Round the burner of a garden wok cooker goes a wall that keeps wind off the flame and still lets it breathe. Its foot stands on a carrier, which is the datum: a disc of 104 mm radius with four arms 36 mm wide, each with a clearance hole for an M4 screw from below at 112 mm radius. Burner and electrode need the inside clear to 90 mm radius. Midway between two arms a level mixing tube, about 30 mm thick there, passes through with its axis 22 mm up; the wall is lowered over it. On top, 76 mm up, rests the ledge of a thin shield, flat from 118 to 120.5 mm radius, to keep flue gas in. The 8 kW flame needs about 2 l/s of air, most of it from low down. Expect 300 °C, rain and spilt sauce. 4,000 a year.

At 300 °C and under spilt sauce I choose enamelled cast iron with 4 mm walls. The shape is a cone that opens upward, from 97 mm inside radius at the foot to 117.5 mm at the rim, so the casting draws from the sand and the rim meets the shield's ledge.

Air comes in through thirty notches at the foot, 13 mm wide and 16 mm high; the bosses cover about 2 mm of the eight beside them. Together they give about 5,000 mm², so even the full 2 l/s enters at only 0.4 m/s. They are open at the bottom edge and narrow upward, so the mould needs no loose pieces for them. A larger gateway, 37 mm wide and 41 mm high, drops over the mixing tube with about 2 mm at each side.

Four bosses outside the wall reach out to the screws on the arms. Their M4 holes are blind, tapped 7.5 mm deep from below, so no thread is open to the flame.

CAD program (CadQuery, mm):

```python
"""Bowl."""

import math

import cadquery as cq

RIM_Z = 141
M4 = 4
PITCH = 0.7
TAP_DEEP = 7.5
DRILL_DEEP = 9.5
WELL_DEEP = 9
SPACER_T = 2
SKIRT = 5
RIB_DRAFT = 4
CARRIER_Z, CARRIER_T, CARRIER_R = 56, 2, 104
BOWL_T, BOWL_EDGE = 4, 1
BOWL_FOOT_R, BOWL_WAIST_R, BOWL_WAIST_Z, BOWL_TOP_R = 97, 110, 38, 117.5
VENTS, VENT_W, VENT_H, VENT_R = 32, 13, 16, 4.5
BOWL_SCREW_AT, BOWL_BOSS_D = 112, 10
GATEWAY_W, GATEWAY_H, GATEWAY_R = 37, 41, 16  # for the venturi
BURNER_TURN = 225
SIDES = (0, 90, 180, 270)
SHIELD_Z = RIM_Z + SPACER_T
CARRIER_TOP = CARRIER_Z + CARRIER_T
BOWL_H = SHIELD_Z - WELL_DEEP - CARRIER_TOP  # the shield's ledge lies on the bowl's rim, and shuts the flue gas out of the housing


def about_z(body, turn):
    return body.rotate((0, 0, 0), (0, 0, 1), turn)


def turned(*profile):
    return cq.Workplane("XZ").polyline(profile).close().revolve(360, (0, 0, 0), (0, 1, 0))


def tapped_hole(size):
    """A blind hole over z = 0, with the drill's point."""
    core = (size - PITCH) / 2
    return turned((0, 0), (size / 2, 0), (size / 2, TAP_DEEP), (core, TAP_DEEP), (core, DRILL_DEEP), (0, DRILL_DEEP + 0.6 * core))


def bowl_cone(wall):
    return turned((0, 0), (BOWL_FOOT_R + wall, 0), (BOWL_WAIST_R + wall, BOWL_WAIST_Z), (BOWL_TOP_R + wall, BOWL_H), (0, BOWL_H))


def archway(width, height, radius):
    """Cuts a notch with draft through the bowl's wall at +x."""
    top = width / 2 - height * math.tan(math.radians(RIB_DRAFT))
    return (
        cq.Workplane("YZ")
        .workplane(offset=CARRIER_R - 2 * SKIRT - BOWL_T)
        .polyline([(-width / 2, 0), (width / 2, 0), (top, height), (-top, height)])
        .close()
        .extrude(8 * BOWL_T)
        .edges("|X and >Z")
        .fillet(radius)
    )


def bowl_outside():
    vents = [360 / VENTS * (k + 0.5) for k in range(VENTS)]
    boss = (
        cq.Workplane("XY")
        .moveTo(BOWL_FOOT_R - BOWL_T, -BOWL_BOSS_D / 2)
        .lineTo(BOWL_SCREW_AT, -BOWL_BOSS_D / 2)
        .threePointArc((BOWL_SCREW_AT + BOWL_BOSS_D / 2, 0), (BOWL_SCREW_AT, BOWL_BOSS_D / 2))
        .lineTo(BOWL_FOOT_R - BOWL_T, BOWL_BOSS_D / 2)
        .close()
        .extrude(BOWL_H - BOWL_T, taper=-1.5)
    )
    bowl = bowl_cone(BOWL_T)
    vent = archway(VENT_W, VENT_H, VENT_R)
    for turn in vents:
        if abs(turn - BURNER_TURN) > 360 / VENTS:
            bowl = bowl.cut(about_z(vent, turn))
    bowl = bowl.cut(about_z(archway(GATEWAY_W, GATEWAY_H, GATEWAY_R), BURNER_TURN))
    for side in SIDES:
        bowl = bowl.union(about_z(boss, side))
    return bowl.edges(">Z").fillet(BOWL_EDGE)


bowl = bowl_outside().cut(bowl_cone(0))
screw_hole = tapped_hole(M4).translate((BOWL_SCREW_AT, 0, 0))
for side in SIDES:
    bowl = bowl.cut(about_z(screw_hole, side))

result = bowl
```
